The hand grips this part when it carries a small wooden case. It joins two wire loops that swing on the case's side. The loops' outer bars are 92 mm apart, each inside a steel sleeve 4 mm in outside diameter and 14 mm long, and the loops are 16.4 mm wide inside. The part must bend in the hand, fold flat with the loops and never come off them. The case and its contents weigh about 3 kg, but the handle is rated for a 100 N pull. Paint, oil and rain will reach it. One is needed per case, 20,000 a year.

Leather bends, grips well and can simply be folded round the bars. A strip 2 mm thick and about 205 mm long is cut with a steel-rule die. Each end wraps its sleeve and returns along the back to the middle, where the two ends almost meet. The grip is therefore double, about 4 mm thick, and its back has no step under the fingers.

Cement holds the layers together, and a rivet through a 3.1 mm hole 35 mm either side of the middle closes each fold.

The strap is 14 mm wide at the sleeves, inside the 16.4 mm loops, and 12 mm between the rivets. The outer layer is the only one unbroken from end to end. At a rivet hole it keeps about 10 x 2 mm, so even the whole 100 N along it is 4.9 MPa, modest for strap leather.

The part in OpenSCAD (millimetres):

```openscad
// Strap. Both ends are folded back round the loops and riveted.

$fn = 96;

HANDLE_Y = 46;
STRAP_W = 14;
STRAP_T = 2;
STRAP_R = 2;
STRAP_FOLD = 40;
WAIST_W = 12;                       // it is narrower between the rivets
WAIST_X = 28;
STRAP_GLUE = 0.1;                   // the folded ends are cemented to the strap's back
RIVET_X = 35;
RIVET_HOLE = 3.1;
TUCK = (2 * STRAP_R - STRAP_GLUE - (2 * STRAP_R + STRAP_T) * (1 - cos(STRAP_FOLD))) / sin(STRAP_FOLD);
TUCK_X = HANDLE_Y - TUCK * cos(STRAP_FOLD) - (2 * STRAP_R + STRAP_T) * sin(STRAP_FOLD);

INSIDE = STRAP_R;                   // radii of both bends
OUTSIDE = STRAP_R + STRAP_T;
END_X = 0.25;
END_Z = STRAP_GLUE - STRAP_R;       // underside of the folded end

eps = 0.01;

// Angles from a to b, in steps of about one facet.
function sweep(a, b) =
    let (n = ceil($fn * abs(b - a) / 360))
    [for (i = [0 : n]) a + (b - a) * i / n];

// Point on the bend round the loop.
function loop(r, angle) =
    [HANDLE_Y + r * cos(angle), r * sin(angle)];

// Point on the bend that lays the end flat on the strap.
function tuck(r, angle) =
    [TUCK_X + r * cos(angle), END_Z + OUTSIDE + r * sin(angle)];

// one half of the strap, drawn from the side
module side() {
    polygon(concat(
        [[-eps, -OUTSIDE]],
        [for (a = sweep(-90, 90 + STRAP_FOLD)) loop(OUTSIDE, a)],
        [for (a = sweep(STRAP_FOLD - 90, -90)) tuck(INSIDE, a)],
        [[END_X, END_Z + STRAP_T], [END_X, END_Z]],
        [for (a = sweep(-90, STRAP_FOLD - 90)) tuck(OUTSIDE, a)],
        [for (a = sweep(90 + STRAP_FOLD, -90)) loop(INSIDE, a)],
        [[-eps, -INSIDE]]
    ));
}

module waist() {
    slope = (TUCK_X - WAIST_X) / ((STRAP_W - WAIST_W) / 2);
    linear_extrude(2 * STRAP_W, center = true)
        polygon([
            [-2 * eps, WAIST_W / 2],
            [WAIST_X, WAIST_W / 2],
            [TUCK_X + eps * slope, STRAP_W / 2 + eps],
            [-2 * eps, STRAP_W / 2 + eps]
        ]);
}

module half() {
    difference() {
        rotate([90, 0, 0])
            linear_extrude(STRAP_W, center = true)
                side();
        waist();
        mirror([0, 1, 0]) waist();
    }
}

module rivet_holes() {
    for (x = [-RIVET_X, RIVET_X])
        translate([x, 0, 0])
            cylinder(d = RIVET_HOLE, h = 2 * STRAP_W, center = true);
}

difference() {
    union() {
        half();
        mirror([1, 0, 0]) half();
    }
    rivet_holes();
}
```
